A cross wall at the front of a driverless carrier holds its safety scanner, vehicle computer and radio. The scanner's beam plane guards people, so it mustn't sag or shake.

Take heights from the floor and widths from the centre line.
- Two 30 mm square posts at ±133 mm have their front faces in one plane, with M5 threads at 230 and 370 mm.
- The scanner (1.15 kg) stands off on four 40 mm spacers with M5 threads, at ±35 mm and heights of 210 and 270 mm. Its weight acts about 93 mm ahead of the wall.
- The computer, 0.9 kg, has M4 holes 208 mm apart at 380 mm.
- The radio, 0.12 kg, has M4 holes 68 mm apart, centred 78 mm to the left at 236 mm.

The battery ends 10 mm behind the post faces. Free height is 180 to 430 mm. Yearly need: 100.

The scanner pulls on this wall with 1.15 kg × 9.81 × 0.093 m, about 1 N m. That is little, but any flexing tilts the beam plane. A flat 5 mm plate of 6061 aluminium, screwed to both posts at two heights, is stiff enough and needs only laser cutting and tapping.

It spans the full 296 mm over the posts and runs from 190 to 426 mm high, so all three units fit on one piece.

The holes follow from the side each screw comes from. The scanner's spacers are screwed from behind, so they get 5.5 mm clearance holes; a low button head fits in the 10 mm before the battery. Computer and radio are screwed from the front into M4 threads in the plate, seven turns deep, so nothing has to be held behind it.

CAD program (CadQuery, mm):

```python
"""Bulkhead, seen from ahead: x runs to the carrier's left, and the posts' front faces lie at z = 0."""

import cadquery as cq

POST = 30
POST_X = 133
POST_FACE_X = POST_X + POST / 2
PLATE_T = 5
BULKHEAD_Z, POST_SCREW_ZS = (190, 426), (230, 370)  # heights of its lower and upper edges, and of its screws into the posts
SCANNER = (102, 106, 104)
SCANNER_Z = 188
SCANNER_HOLES = (70, 60)
SAFETY_ENDS = {"-x": ("speed 2", "speed 1", "station", "bumper 1", "scanner", "link", "brake 2", "brake 1", "supply"),
               "+x": ("coil 1", "coil 2", "bumper 2", "drive 1", "drive 2", "drive 3", "reset", "release", "stop", "box")}
SAFETY_SLOTS = [(across, up) for up in (-9, 9) for across in (-42, -28, -14, 14, 28, 42)]
UNITS = {
    "Motor drive": (110, 70, 28, {"supply": ("-y", -42), "motor": ("-y", -14), "safety": ("-y", 14), "encoder": ("-y", 42), "bus in": ("+y", -40), "bus out": ("+y", -20), "input 1": ("+y", 0), "input 2": ("+y", 20), "input 3": ("+y", 40)}),
    "Computer": (190, 84, 45, {label: ("+z", 23 * (k - 3.5)) for k, label in enumerate(("serial", "can", "scanner", "battery", "service", "radio", "safety", "supply"))}),
    "Safety controller": (110, 96, 38, {label: (side, *slot) for side, labels in SAFETY_ENDS.items() for label, slot in zip(labels, SAFETY_SLOTS)}),
    "Converter": (110, 56, 28, {"plus": ("+x", 14), "minus": ("+x", -14), "precharge": ("+y", 30), "board": ("+y", 0), "safety": ("-x", -14), "computer": ("-x", 14)}),
    "Radio": (50, 60, 24, {"data": ("+z", 0)}),
    "Contactor": (56, 36, 52, {"in": ("+z", 21), "coil": ("+z", 0), "out": ("+z", -21)}),
    "Breaker": (56, 30, 56, {"in": ("+z", -21), "charge": ("+z", -7), "logic": ("+z", 7), "out": ("+z", 21)}),
    "Distribution block": (56, 36, 34, {label: ("+z", 14 * (k - 1.5), across) for across, row in ((-10, ("minus", "charge", "return", "plus")), (10, ("right", "precharge", "box", "left"))) for k, label in enumerate(row)}),
    "Precharge resistor": (50, 20, 16, {"in": ("+z", -15), "out": ("+z", 15)}),
}
UNIT_EAR = 18
COMPUTER_Z = 380
RADIO_AT = (-78, 236)
CLEAR = {3: 3.4, 4: 4.5, 5: 5.5, 6: 6.6, 8: 9, 12: 13}


def corners(x, y):
    return [(i * x, j * y) for j in (1, -1) for i in (1, -1)]


def unit_holes(name):
    return [(k * (UNITS[name][0] + UNIT_EAR) / 2, 0) for k in (1, -1)]


def upright_plate(half, heights, holes):
    """A plate between two posts; its y is the height above the floor. holes: places and their diameter."""
    plate = (
        cq.Workplane("XY")
        .center(0, sum(heights) / 2)
        .rect(2 * half, heights[1] - heights[0])
        .extrude(PLATE_T)
        .edges("|Z")
        .fillet(6)
    )
    for places, d in holes:
        plate = plate.cut(cq.Workplane("XY").pushPoints(places).circle(d / 2).extrude(PLATE_T))
    return plate


def scanner_holes():
    return [(x, SCANNER_Z + SCANNER[2] / 2 + z) for x, z in corners(SCANNER_HOLES[0] / 2, SCANNER_HOLES[1] / 2)]


units = [(x, COMPUTER_Z) for x, _ in unit_holes("Computer")] + [(x - RADIO_AT[0], RADIO_AT[1]) for x, _ in unit_holes("Radio")]
fixing = [(k * POST_X, z) for k in (1, -1) for z in POST_SCREW_ZS]

result = upright_plate(POST_FACE_X, BULKHEAD_Z, [(fixing + scanner_holes(), CLEAR[5]), (units, 4)])
```
